- Keeps hands and tools off a live copper busbar when the rear of an outdoor battery cabinet is open. The bar carries up to 58.4 V and 120 A.
- Datum: middle of the bar, on the shelf below it. x runs along the bar, y to the rear, z up.
- Bar: 156 x 25 x 8 mm, underside at z = 40.
- Two insulators carry it at x = ±64. They are 32 mm round from z = 28 to 40, with a wider grip below.
- Bolt heads reach z = 57. A fused tap, at either end of the bar, reaches z = 66 and y = -50.
- Cables leave toward the front and along the bar.
- It goes on from the rear by hand, without tools. Bolts must stay visible.
- It must not feed a fire.
- 800 a year, with no mould.

The bar needs cover above, behind and below, while front and ends stay open for cables. Clear flame-retardant polycarbonate, 1.5 mm thick, shows the bolts. It is cut flat and folded hot along two lines, so it needs no mould.

The floor rests on the insulators' grips at z = 28. The roof's inner face is then at z = 68.5, 2.5 mm above the fused tap. The back stands 12 mm behind the bar, and a length of 190 mm passes each end of the bar by 17 mm.

Two forks in the floor hold the guard. Each has a 32.2 mm seat behind a 31 mm neck, so its prongs spring 0.5 mm a side over the 32 mm insulator. The mouth widens to 34 mm to lead it on. A 2 mm slot beside each prong frees it from the rest of the floor, which would otherwise be too stiff to spread. Both ends are alike, so one guard suits a tap at either end.

The part in FreeCAD (millimetres):

```python
"""Busbar guard. Covers bar, lugs and bolts from above, behind and below. Two forks in its floor, on z = 0, snap round the insulators. This z = 0 lies 28 above the shelf, on the insulators' grips."""

import math

import FreeCAD as App
import Part
from FreeCAD import Vector

SKIN = 1.5
PANEL_R = 3
BUS_PITCH = 32
BUS_FEET = (-2 * BUS_PITCH, 2 * BUS_PITCH)
INSULATOR_D = 32
GUARD, GUARD_BACK, GUARD_FORK, GUARD_BARB = (190, 56, 42), 26, 10, 0.5  # length, roof and height; from the bar's middle


def about(size, middle=0):
    return middle - size / 2, middle + size / 2


def folded(x, inset):
    """The edges of one side of the folded sheet, inset from its outside."""
    r = PANEL_R + SKIN - inset
    k = r * math.sqrt(0.5)
    y = GUARD_BACK - SKIN - PANEL_R
    low, top = SKIN + PANEL_R, high - SKIN - PANEL_R
    return [
        Part.LineSegment(Vector(x, -GUARD_FORK, inset), Vector(x, y, inset)).toShape(),
        Part.Arc(Vector(x, y, low - r), Vector(x, y + k, low - k), Vector(x, y + r, low)).toShape(),
        Part.LineSegment(Vector(x, y + r, low), Vector(x, y + r, top)).toShape(),
        Part.Arc(Vector(x, y + r, top), Vector(x, y + k, top + k), Vector(x, y, top + r)).toShape(),
        Part.LineSegment(Vector(x, y, high - inset), Vector(x, GUARD_BACK - roof, high - inset)).toShape(),
    ]


def opening(start, crest, end, *rest):
    """A cutter for the floor: an arc over the crest, closed by straight lines through the rest."""
    start, crest, end = [Vector(*p) for p in (start, crest, end)]
    arc = Part.Arc(start, crest, end).toShape()
    lines = Part.makePolygon([end, *[Vector(*p) for p in rest], start])
    return Part.Face(Part.Wire([arc] + lines.Edges)).extrude(Vector(0, 0, SKIN))


long, roof, high = GUARD
left = -long / 2
roof_end = Part.LineSegment(Vector(left, GUARD_BACK - roof, high), Vector(left, GUARD_BACK - roof, high - SKIN)).toShape()
floor_end = Part.LineSegment(Vector(left, -GUARD_FORK, SKIN), Vector(left, -GUARD_FORK, 0)).toShape()
section = Part.Wire([*folded(left, 0), roof_end, *reversed(folded(left, SKIN)), floor_end])
guard = Part.Face(section).extrude(Vector(long, 0, 0))

cutters = []
for x in BUS_FEET:
    neck, mouth = INSULATOR_D / 2 - GUARD_BARB, INSULATOR_D / 2 + 1
    hole_r = (INSULATOR_D + 0.2) / 2
    barb_y = -math.sqrt(hole_r**2 - neck**2)  # where the hole meets the neck
    cutters.append(opening(
        (x + neck, barb_y), (x, hole_r), (x - neck, barb_y),
        (x - neck, -GUARD_FORK / 2), (x - mouth, -GUARD_FORK), (x + mouth, -GUARD_FORK), (x + neck, -GUARD_FORK / 2),
    ))
    for a in about(INSULATOR_D + 14, x):  # frees the prongs
        cutters.append(opening((a + 1, 18), (a, 19), (a - 1, 18), (a - 1, -19), (a + 1, -19)))

result = guard.cut(cutters).removeSplitter()
Part.show(result)
```
